Two cross-ties hold the nose of a racing quadcopter's pod together, 3,000 a year, and take the knocks when it flies into a gate. Each spans the 20 mm between two aluminium rails and receives an M3 screw from both ends, which reaches 6 mm in. From the axis on which the camera tilts, one tie lies 5.4 mm aft and 20.5 mm up, the other 15.5 mm forward and 9.1 mm down; the lens, 13.2 mm across and widening to 14 mm from 19.5 mm out, must swing freely from level to 60 degrees above it; only at level may it rest on the lower tie.

A round bar suits a lens that approaches from changing angles, so the tie is a 20 mm length of 6061 rod, drilled and tapped in a lathe and anodised.

Its diameter is 5 mm. That leaves 1 mm of wall outside the M3 thread, and just lets the lens down to level, where the 9.1 mm between its axis and the lower tie's is taken up by its own radius of 6.6 mm and the tie's of 2.5 mm. A thicker tie would stop it short of level. At 10 degrees of tilt the lens passes 2.5 mm from the lower tie. The lens meets the ties only at 0 and 78 degrees, where they serve as end stops.

A 2.5 mm hole runs right through, so chips and tapping oil get out. The threads are 7.5 mm deep at each end, which gives the 6 mm of screw some reserve. The outside is knurled along its length, so that fingers can hold the tie while the second screw is tightened. Both ends have a 0.3 mm chamfer and sit flat on the rails.

The model, in OpenSCAD:

```openscad
// Standoff. Tapped M3 from both ends. The knurl along its whole length is drawn plain

$fn = 96;

M3_CORE = 2.5;
RAIL_IN = 10;
STANDOFF_D = 5;
STANDOFF_THREAD = 7.5;
LEAD_IN = 0.3;

radius = STANDOFF_D / 2;
length = 2 * RAIL_IN;
eps = 0.01;

module standoff() {
    difference() {
        hull() {
            cylinder(r = radius - LEAD_IN, h = length);
            translate([0, 0, LEAD_IN])
                cylinder(r = radius, h = length - 2 * LEAD_IN);
        }
        translate([0, 0, -eps])
            cylinder(d = M3_CORE, h = length + 2 * eps);
        for (z = [-eps, length - STANDOFF_THREAD])
            translate([0, 0, z])
                cylinder(d = 3, h = STANDOFF_THREAD + eps);
    }
}

standoff();
```
